Each extinguishing canister under a drone hangs on one hook, which must let go reliably. The datum is the hook's pivot: X aft along the canister, Y up.

- Pivot pin: 10 mm, between bush faces 9.2 mm apart.
- Canister bar: 8 mm in diameter, at X = −18, Y = −20. Guides let it move only up and down.
- Trigger shaft: 10 mm in diameter, at X = −44, Y = 0. It supports the hook from below until it turns; its notch is 9 mm wide.
- A flat web 19.5 mm above the pivot limits the swing: 30° open, and 1.5° past shut so that the trigger turns freely.
- A loader's 5 mm safety pin passes at X = 15, Y = −2.
- Load 245 N, three times that in a hard landing. The load itself must open the hook.
- Spray, soot and powder; 120 a year.

The hook has to open by the load alone, even when dirty. Its toe therefore has no lip and slopes away at 8°. The bar then pulls with a lever of about 21 mm, or 5 N m at 245 N. I estimate dry friction at about half of that.

The tail reaches 44.7 mm forward and rests on top of the trigger shaft, right over its axis. It bears there with 245 × 21 / 44 = 117 N. Two points on the upper edge, a horn and a heel, strike the web at 1.5° and 30°, so no separate stops are needed.

All of this is one flat outline, laser cut from 8 mm stainless 304. That thickness leaves 0.6 mm to each bush, but only 0.5 mm a side in a 9 mm notch: a hook that has slid against a bush stands 0.1 mm over the notch's side wall, where its tail can catch when the trigger turns, and the canister stays hanging. Thinner plate wouldn't help, as its face would still reach the bush, 4.6 mm from the middle, and the notch's wall is at 4.5. I therefore ask the trigger shaft's designer to widen the notch from 9 to 10 mm, which leaves 0.4 mm even then. The hook itself needs no change for this, but it must not carry a canister on a shaft with the 9 mm notch. The steel needs no coating, which would wear off at toe and tail. The 10 mm pivot hole and the 5.5 mm safety hole are finished after cutting, and tumbling removes the burr.

The model, in build123d:

```python
"""Hook. Origin on its pin, X along the canister. The toe has no lip and slopes off, so the load pulls it open with a lever of 21 mm, against 10 of dry friction.
Its tail lies on the sear, and horn and heel stop on the channel's web; the horn lets the tail rise a little past the sear, so that this turns shut freely."""

import math
from build123d import *

CLEAR = {3: 3.4, 4: 4.5, 5: 5.5, 6: 6.6, 8: 9}  # ISO 273 clearance holes
HINGE_PIN_D = 10
SQUARE = 25
RAIL_Z = 440
CHANNEL_T = 3
CHANNEL_Z = RAIL_Z - SQUARE / 2
EYE_DROP = 20
EYE_D = 8
HOOK_Z = 405
HOOK_T = 8
HOOK_OPEN = 30
HOOK_OVER = 1.5
HOOK_LEVER = 18
HOOK_TAIL = 44
TOE_SLOPE = 8
SAFETY_AT = (15, -2)  # from the hook's pin: the loader's safety pin, pulled before flight


def tan(degrees):
    return math.tan(math.radians(degrees))


def rounded_outline(points, plane=Plane.XY):
    """A polygon through (x, y) or (x, y, corner radius)."""
    with BuildSketch(plane) as outline:
        Polygon(*[p[:2] for p in points], align=None)
        for x, y, radius in (p for p in points if len(p) == 3):
            fillet(vertices().sort_by_distance((x, y, 0))[0], radius)
    return outline.sketch


HOOK_DROP = CHANNEL_Z - HOOK_Z

web, tail = HOOK_DROP - CHANNEL_T, HINGE_PIN_D / 2
tip, throat = ((x - HOOK_LEVER, x * tan(TOE_SLOPE) - EYE_DROP - EYE_D / 2 / math.cos(math.radians(TOE_SLOPE))) for x in (-6, EYE_D / 2 + 1.2))
heel, horn, sole = Vector(17, web).rotate(Axis.Z, -HOOK_OPEN), Vector(-28, web).rotate(Axis.Z, HOOK_OVER), -EYE_DROP - 13
with BuildPart() as hook:
    extrude(rounded_outline([(-HOOK_TAIL - 0.7, tail), (-HOOK_TAIL, 9.5), (horn.X, horn.Y), (0, 13, 20), (heel.X, heel.Y), (22, -7), (10, -15, 6), (10, sole, 12), (throat[0], sole, 6), (tip[0], tip[1] - 3),
                             tip, (*throat, 2.5), (throat[0], -12, 3), (-29, tail, 8)]), HOOK_T)
    Hole(HINGE_PIN_D / 2)
    with Locations(SAFETY_AT):
        Hole(CLEAR[5] / 2)

result = hook.part
```
